Outer side cover of a floor robot, over the left wheel. Datum: centre line (x), drive axle (y, + backward), floor (z).

- Black shells lie beneath. Half width at y 56: 261 at z 30, 253 at z 230, 231 at z 416, 228 at z 455, closing 0.8 degrees toward the nose and rounding in as well, to 249 at (y −130, z 160). Behind y 56 they round in to the back at y 331; at (y 266, z 50) the half width is 180. Lap over their edges.
- A front skirt ends at y −130, from z 90 to 197. It stands 7 off the body; above z 172 a bevel brings it in to 3.3, and below z 134 it flares to x 287.
- Wheel: 164 across, outer face x 238. Ahead of it a cleaning head reaches out to x 278; behind it a mop's soft pile lifts to z 40.
- Frame faces with M4 threads: (219, 100, 434) and (168, 266, 50).
- At (y −118, z 158) a rubber socket, face x 242, takes a 3 mm ball pin with a 2 mm collar, pushed in sideways.
- A distance sensor, 22 × 19, sits at (246, −63, 200), looking outward and 30 degrees down. It goes in from outside; its body, 9 across, and its lead pass back through a 16 × 13 opening.
- Trolley knocks, detergent. Off quickly for service. 2,000 a year.

A large curved cover at this volume suits injection moulding. PC-ABS takes knocks and paint. The wall is 3 mm, and everything draws sideways.

The panel stands 7 mm off the body's surface, and a bevel brings its edge down to 0.3 above the black shells. Their edges run on beneath it, so their outline needn't match exactly, except at the upper seat. There the rear shell's edge steps up and clears the seat's sleeve by only 0.1. The rear shell's designer is asked to raise that step by 0.5 before the tools are cut, which leaves 0.6. The panel's edge passes y 57 at z 446, and so laps over the raised step by at least 3.5. At z 441 even the present step would end up to 0.9 above it from y 56 to 60, which would leave a small gap. The lower edge lies 40 above the floor and steps up to 90 ahead of the wheel, where the panel flares out to meet the skirt.

Two M4 screws hold it, in sunk seats that reach down to the frame. The front corner has a boss, 8.5 across, for the stud with the ball pin. That corner just pushes in, and the panel pulls off after two screws. It then still hangs on the sensor's lead, which has to be unplugged.

The sensor sits at the bottom of a funnel that opens toward its view. A groove 1.4 wide and 0.6 deep draws a door's outline on the face. The feet of the lower seat and of the boss are rounded inside.

The model, in CadQuery:

```python
"""Left panel."""

import math
import cadquery as cq

FAR = 450  # beyond the robot's front, back and sides
DRAFT = 1  # degrees, on moulded faces
BLEND = 0.5  # the radius of a moulding's inside corners, as a share of its wall


def polar(radius, angle, u=0, v=0):
    return u + radius * math.cos(math.radians(angle)), v + radius * math.sin(math.radians(angle))


WALL = 3  # of the covers
SEAM_Y = 56  # front shell meets rear shell; the body is widest here
CREASE_Z, RIM_Z = 416, 494
BODY = [(30, 261, -320, 331, 3.9), (230, 253, -284, 332, 3.9), (CREASE_Z, 231, -246, 331, 4.0)]
BROW = [BODY[-1], (455, 228, -267, 330.5, 3.6), (RIM_Z, 227, -287, 330, 3.35)]
BACK_FULLNESS = [(30, 2.17), (RIM_Z, 2.32)]
SIDE_LEAN = 0.8  # degrees by which the flanks close in toward the nose
PROUD, LAP_GAP = 7, 0.3  # skirt and side panels stand off the black shells; their edges lap over them
SKIRT_SEAM_Y = -130
SKIRT_Z = 90
SHOULDER = [(0.3, 0.93), (0.62, 0.78), (0.88, 0.45)]  # the flare at the sides: share of its reach, share of its rise
POD_WINDOW = (23, 20)
POD_HOLE = (16, 13)
SIDE_POD, SIDE_POD_TILT = (246, -63, 200), 30
SIDE_POD_MOUTH = [(-50, -47, 14), (84, -47, 14), (19, 21, 18), (-21, 21, 14)]
PANEL_EDGE = [(-150, 180), (-130, 197), (-110, 232), (-83, 300), (-60, 362), (-35, 400), (0, 423), (57, 446), (115, 452), (168, 457), (205, 448),  # from y 56 on it covers the rear shell's step
              (232, 423), (247, 385), (263, 290), (277, 176), (289, 40), (291, 10)]
PANEL_BEVEL = [(-143, 164), (-117, 180), (-92, 218), (-64, 294), (-42, 355), (-19, 388), (9, 407), (61, 422), (116, 432), (165, 437), (196, 429),
               (217, 409), (231, 378), (250, 288), (266, 175), (279, 40), (281, 10)]
PANEL_Z = 40
DOOR = [(-102, 155, 14), (205, 155, 115), (234, 440, 62), (-34, 393, 62)]  # seam line of the inset panel
ARCH = [(-86, SKIRT_Z, 22), (-55, PANEL_Z, 14)]  # edge of the wheel arch
ARCH_FLARE = [(-150, 90, 0, 44, 287), (-125, 90, 0, 44, 287), (-100, 90, 0, 44, 287), (-89, 87, 28, 43, 286), (-80, 80, 54, 40, 285), (-66, 58, 58, 36, 282), (-52, 36, 58, 33, 279), (-38, 14, 58, 30, 276)]
DOOR_SEAM = (1.4, 0.6)  # wide, deep
PANEL_SCREWS = [(100, 434, 219), (266, 50, 168)]  # y, z, x of the frame's face
PANEL_BOSS = (-118, 158)
STUD = (4.2, 9, 2, 3)
BOSS_D, PILOT, CLEAR = 8.5, 3.4, 4.6  # boss and pilot for the stud's 4.2 thread-forming shank; clearance hole for the M4 screws
SPACER_L = 77
CUP_D = 9  # sunk seat of a cover's screw
SIDE_X = 165
PANEL_X = SIDE_X + SPACER_L


def centred(u, v, wide, high, r=0):
    return [(u - wide / 2, v - high / 2, r), (u + wide / 2, v - high / 2, r), (u + wide / 2, v + high / 2, r), (u - wide / 2, v + high / 2, r)]


def grown(corners, by):
    """The same outline, larger all round by so much."""
    points = [cq.Vector(c[0], c[1]) for c in corners]
    hand = math.copysign(1, sum(a.cross(b).z for a, b in zip(points, points[1:] + points[:1])))
    out = []
    for k, c in enumerate(corners):
        a, b = (points[k] - points[k - 1]).normalized(), (points[(k + 1) % len(points)] - points[k]).normalized()
        p = points[k] + cq.Vector(a.y + b.y, -a.x - b.x) * (hand * by / (1 + a.dot(b)))
        r = c[2] if len(c) > 2 else 0
        out.append((p.x, p.y, r and max(r + by * hand * math.copysign(1, a.cross(b).z), 0.3)))
    return out


def outline(plane, corners):
    """The edges of a closed line through corners (u, v) or (u, v, radius) on a plane."""
    points = [plane.toWorldCoords(c[:2]) for c in corners]
    ends, edges = [], []
    for k, (p, c) in enumerate(zip(points, corners)):
        r = c[2] if len(c) > 2 else 0
        a, b = (points[k - 1] - p).normalized(), (points[(k + 1) % len(points)] - p).normalized()
        half = a.getAngle(b) / 2
        run = r / math.tan(half)
        ends.append((p + a * run, p + (a + b).normalized() * (r / math.sin(half) - r) if r else None, p + b * run))
    for (start, middle, end), following in zip(ends, ends[1:] + ends[:1]):
        if middle is not None:
            edges.append(cq.Edge.makeThreePointArc(start, middle, end))
        if (following[0] - end).Length > 1e-5:
            edges.append(cq.Edge.makeLine(end, following[0]))
    return edges


def prism(start, end, corners):
    """A bar along x, from corners (y, z, radius)."""
    base = cq.Workplane("YZ", origin=(start, 0, 0))
    return base.add(cq.Wire.assembleEdges(outline(base.plane, corners))).toPending().extrude(end - start)


def rod(start, end, y, z, d, draft=0):
    """A round bar, hole or boss along x, of diameter d at its start; with draft it narrows toward its end."""
    long, at, way = end - start, cq.Vector(start, y, z), cq.Vector(1, 0, 0)
    if draft:
        return cq.Solid.makeCone(d / 2, d / 2 - long * math.tan(math.radians(draft)), long, at, way)
    return cq.Solid.makeCylinder(d / 2, long, at, way)


def curve(rows, at):
    """The values of the smooth curve through rows (place, value, value, ...) at a place."""
    weights = [math.prod((at - b[0]) / (a[0] - b[0]) for b in rows if b is not a) for a in rows]
    return [sum(w * r[k] for w, r in zip(weights, rows)) for k in range(1, len(rows[0]))]


def solve(inside, low, high):
    """Where, between low and high, inside() stops being true."""
    for _ in range(40):
        middle = (low + high) / 2
        low, high = (middle, high) if inside(middle) else (low, middle)
    return low


def swept(sections, curved=1, steps=None):
    """A solid through flat sections, each a list of corners; the first so many of each lie on a curve."""
    rails = [cq.Edge.makeSpline([cq.Vector(p) for p in row], parameters=steps or list(range(len(row)))) for row in zip(*sections)]
    faces = [cq.Face.makeRuledSurface(a, b) for a, b in zip(rails[curved - 1:], rails[curved:] + rails[:1])]
    if curved > 1:
        faces.append(cq.Solid.makeLoft([cq.Wire.assembleEdges([rail]) for rail in rails[:curved]]).Faces()[0])
    faces = cq.Shell.makeShell(faces).Faces()
    edges = [edge for face in faces for edge in face.Edges()]
    rims = [edge for edge in edges if sum(edge.isSame(other) for other in edges) == 1]
    ends = [cq.Face.makeFromWires(wire) for wire in cq.Wire.combine(rims)]
    return cq.Solid.makeSolid(cq.Shell.makeShell([*faces, *ends]))


def runs(points):
    """The distance along a line of points to each of them."""
    out = [0.0]
    for a, b in zip(points, points[1:]):
        out.append(out[-1] + math.dist(a, b))
    return out


def plan(z, out=0):
    """Half width, reach ahead of and behind the seam, and fullness of the body at a height, out from its skin."""
    half, front, back, n = curve(BODY, z) if z <= CREASE_Z else curve(BROW, min(z, RIM_Z + 4))
    return half + out, SEAM_Y - front + out, back - SEAM_Y + out, n


def flank(y, z, out=0):
    """The x of the skin at (y, z); 0 beyond its ends."""
    half, ahead, behind, n = plan(z, out)
    if y > SEAM_Y:
        n, = curve(BACK_FULLNESS, z)
        return half * max(1 - ((y - SEAM_Y) / behind) ** n, 0) ** (1 / n)
    return (half - (SEAM_Y - y) * math.tan(math.radians(SIDE_LEAN))) * max(1 - ((SEAM_Y - y) / ahead) ** n, 0) ** (1 / n)


def reach(x_dir, y_dir, z, out=0):
    """How far the skin lies from the centre line at the seam, in a level direction."""
    return solve(lambda r: abs(r * x_dir) < flank(SEAM_Y + r * y_dir, z, out), 0, 2 * FAR)


def section(z, out, span=85, count=27):
    """The body's outline at a height, span degrees to each side of the left, closed by a chord."""
    turns = [polar(1, span * (2 * k / (count - 1) - 1)) for k in range(count)]
    ways = [(0.8 * c, s) for c, s in turns]
    points = [cq.Vector(c * (r := reach(c, s, z, out)), SEAM_Y + s * r, z) for c, s in ways]
    skin = cq.Edge.makeSpline(points, parameters=list(range(count)))
    return cq.Wire.assembleEdges([skin, cq.Edge.makeLine(skin.endPoint(), skin.startPoint())])


def hull(out):
    """The body as a solid, true round the left side."""
    lower, upper = (
        cq.Solid.makeLoft([section(low + (high - low) * k / (count - 1), out) for k in range(count)])
        for low, high, count in ((BODY[0][0] + out / 2, CREASE_Z, 5), (CREASE_Z, RIM_Z + 3 - out / 8, 4))
    )
    return cq.Workplane(obj=lower).union(cq.Workplane(obj=upper))


def funnel(*rims):
    """A recess that opens from its floor to its mouth, each a plane and the corners on it."""
    return cq.Solid.makeLoft([cq.Wire.assembleEdges(outline(plane, corners)) for plane, corners in rims], True)


def looking(at, tilt):
    """The plane at a point that faces left, tilted down."""
    level, down = polar(1, tilt)
    return cq.Plane(at, xDir=(0, 1, 0), normal=(level, 0, -down))


def shoulder(shares, top, foot, depth):
    """The flare from its crease (top) to its lip (foot), as points (out, up), depth into its wall."""
    points = [cq.Vector(*top), *(cq.Vector(top[0] + (foot[0] - top[0]) * a, foot[1] + (top[1] - foot[1]) * b) for a, b in shares), cq.Vector(*foot)]
    ways = [(points[min(k + 1, len(points) - 1)] - points[max(k - 1, 0)]).normalized() for k in range(len(points))]
    inner = [p + cq.Vector(t.y, -t.x) * depth for p, t in zip(points, ways)]
    inner[0] = points[0] + cq.Vector(-depth, -depth * (1 + ways[0].y) / ways[0].x)
    inner[-1] = points[-1] + cq.Vector(-depth, -0.3 * depth)
    return [(p.x, p.y) for p in inner]


def pod_window():
    """The opening in the pod's floor, drawn along the pull."""
    x, y, z = SIDE_POD
    return prism(x - 10, x + 10, centred(y, z, *POD_HOLE, 1))


def bevel_wedge(depth):
    """What the bevel along the side panel's edge takes away, from outside down to depth into its wall."""
    sections = []
    for (y0, z0), (y1, z1) in zip(PANEL_EDGE, PANEL_BEVEL):
        edge, crest = cq.Vector(flank(y0, z0, WALL + LAP_GAP - depth), y0, z0), cq.Vector(flank(y1, z1, PROUD - depth), y1, z1)
        low, high = edge + (edge - crest) * (0.3 + depth / 20), crest + (crest - edge) * 0.35
        sections.append([low, high, high + cq.Vector(20, 0, 0), low + (edge - crest) * 0.5 + cq.Vector(40, 0, 0)])
    return swept(sections, steps=runs(PANEL_EDGE))


def arch_flare(depth):
    sections = []
    for y, z, angle, wide, outer in ARCH_FLARE:
        up, back = polar(1, angle)
        root = flank(y + back * wide, z + up * wide, PROUD) if y > SKIRT_SEAM_Y else flank(SKIRT_SEAM_Y, z + wide, PROUD)
        flare = shoulder(SHOULDER, (root - 2, wide + 0.3), (outer, 11), depth)
        line = [(flare[-1][0], -8 - depth), (235 - depth, -8 - depth), (235 - depth, flare[0][1])]
        sections.append([(x, y + back * u, z + up * u) for x, u in flare + line])
    return swept(sections, len(SHOULDER) + 2)


def side_pod(depth):
    floor = looking(looking(SIDE_POD, SIDE_POD_TILT).toWorldCoords((0, 0, -depth)), SIDE_POD_TILT)
    mouth = looking((SIDE_POD[0] + 19, *SIDE_POD[1:]), 0)
    return funnel((floor, grown(centred(0, 0, *POD_WINDOW, 1.5), depth)), (mouth, grown(SIDE_POD_MOUTH, 1.3 * depth)))


def screw_cup(seat, y, z, depth, out):
    """The sunk seat of a cover's screw; the frame's face lies at seat."""
    return rod(seat + WALL * 0.8 - depth * 0.8, seat + out, y, z, CUP_D + 1.6 * depth, -DRAFT)


def panel_skin(depth):
    """All that lies behind the left side panel's skin, depth into its wall."""
    skin = hull(PROUD - depth).cut(bevel_wedge(depth)).union(arch_flare(depth)).cut(side_pod(depth * 0.8))
    for y, z, x in PANEL_SCREWS:
        skin = skin.cut(screw_cup(x, y, z, depth, 45))
    return skin


def panel_outline():
    base = cq.Workplane("YZ", origin=(100, 0, 0))
    top = [(SKIRT_SEAM_Y, PANEL_EDGE[1][1]), *PANEL_EDGE[2:-1]]
    foot = [top[-1], ARCH[1], ARCH[0], (SKIRT_SEAM_Y, SKIRT_Z), top[0]]
    edge = cq.Edge.makeSpline([base.plane.toWorldCoords(p) for p in top])
    return base.add(cq.Wire.assembleEdges([edge, *outline(base.plane, foot)[:-1]])).toPending()


def make_left_panel():
    panel = panel_skin(0).intersect(panel_outline().extrude(200)).cut(panel_skin(WALL))
    seam = prism(150, 300, grown(DOOR, DOOR_SEAM[0] / 2)).cut(prism(140, 310, grown(DOOR, -DOOR_SEAM[0] / 2))).cut(hull(PROUD - DOOR_SEAM[1]))
    panel = panel.cut(seam).cut(pod_window())
    for y, z, x in PANEL_SCREWS:
        panel = panel.cut(rod(x - 1, x + 4, y, z, CLEAR))
    panel = panel.union(rod(PANEL_X + STUD[2], flank(*PANEL_BOSS, PROUD - WALL / 2), *PANEL_BOSS, BOSS_D, -0.6))

    # the feet of the lower cup and of the boss
    for y, z, x, d in ((*PANEL_SCREWS[1], CUP_D + 1.6 * WALL), (*PANEL_BOSS, PANEL_X, BOSS_D)):

        def at_foot(edge):
            middle = edge.positionAt(0.5)
            return edge.geomType() != "LINE" and middle.x > x + WALL and abs(math.dist((middle.y, middle.z), (y, z)) - d / 2) < 1

        panel = panel.edges().filter(at_foot).fillet(BLEND * WALL)

    return panel.cut(rod(PANEL_X + STUD[2], flank(*PANEL_BOSS, PROUD - WALL), *PANEL_BOSS, PILOT, 0.55))


result = make_left_panel()
```
